The upper end of a jib's king pin passes through a bearing, a seal and a welded strap. A part is needed round the pin to fill the space between the bearing and the end cap. Heights are from the bearing's inner ring.

- King pin: 34.96 mm, turning together with bearing ring and strap.
- Shaft seal for 50 mm, from about 2 to 10 mm up.
- Strap: 10 mm thick with a 50 mm bore, its underside nominally 11.75 mm up. Welding may leave it 1 mm low or 2 high, and it must not be forced.
- The cap is pulled down by the pin and must clamp the bearing.
- The strap pulls sideways with about 7 kN.
- It goes in from above, through strap and seal.
- 60 a year.

The main choice is the length. The strap's top is nominally 11.75 + 10 = 21.75 mm up, and I add 3 mm: 2 for a strap that sits high and 1 for a thick plate. At 24.75 mm the cap lands on the sleeve, clamps the bearing, and leaves a strap at its nominal height 3 mm of room. With only 2 mm added, a strap that sits the full 2 mm high ends flush with the sleeve, at 23.75 mm, and if its plate is slightly thick the cap presses on the strap and no longer clamps the bearing. The third millimetre keeps 24.75 - 23.75 = 1 mm free above such a strap.

The king pin ends level with the sleeve, so I ask its designer for 1 mm more at its top. Otherwise the pin sits 1 mm higher, and so does its screw in the brake drum's slot, which allows only 1.5 mm each way.

Outside it is 49.96 mm: a sliding fit in the strap and the right size for the seal's lip. The bore is 35. Chamfers of 1 mm keep the edge from cutting the lip on the way in.

Under the strap, 7 kN on 50 × 10 mm is 14 N/mm², which is mild. I still use tempered 42CrMo4, because a soft surface would be scored by the lip and by the strap. The sleeve is turned from tube as tempered, so no heat treatment follows, and then blackened.

CAD program (build123d, mm):

```python
"""Distance sleeve."""

from build123d import *

PIN_PLAY = 0.04
KNUCKLE_TOP = 38
BLOCK_SEAT = 28
TAPER_BORE = 35
TAPER_T = 18.25
SLEEVE_D = 50
KNUCKLE_PLAY = 2
STRAP_Z = KNUCKLE_TOP + KNUCKLE_PLAY
STRAP_T = 10
STRAP_FLOAT = 3  # the strap slides on this sleeve, so its welded height needn't be exact: 2 for a high strap, 1 for a thick one
KING_TOP = STRAP_Z + STRAP_T + STRAP_FLOAT
UPPER_SEAT = KNUCKLE_TOP - BLOCK_SEAT
DISTANCE_SLEEVE_H = KING_TOP - UPPER_SEAT - TAPER_T
LOW = (Align.CENTER, Align.CENTER, Align.MIN)


def round_bar(d, z0, z1, mode=Mode.ADD):
    with Locations((0, 0, min(z0, z1))):
        Cylinder(d / 2, abs(z1 - z0), align=LOW, mode=mode)


outside = SLEEVE_D - PIN_PLAY
inside = TAPER_BORE
long = DISTANCE_SLEEVE_H
edge = 1

with BuildPart() as bush:
    round_bar(outside, 0, long)
    Hole(inside / 2)
    chamfer(bush.edges().filter_by(GeomType.CIRCLE), edge)

result = bush.part
```
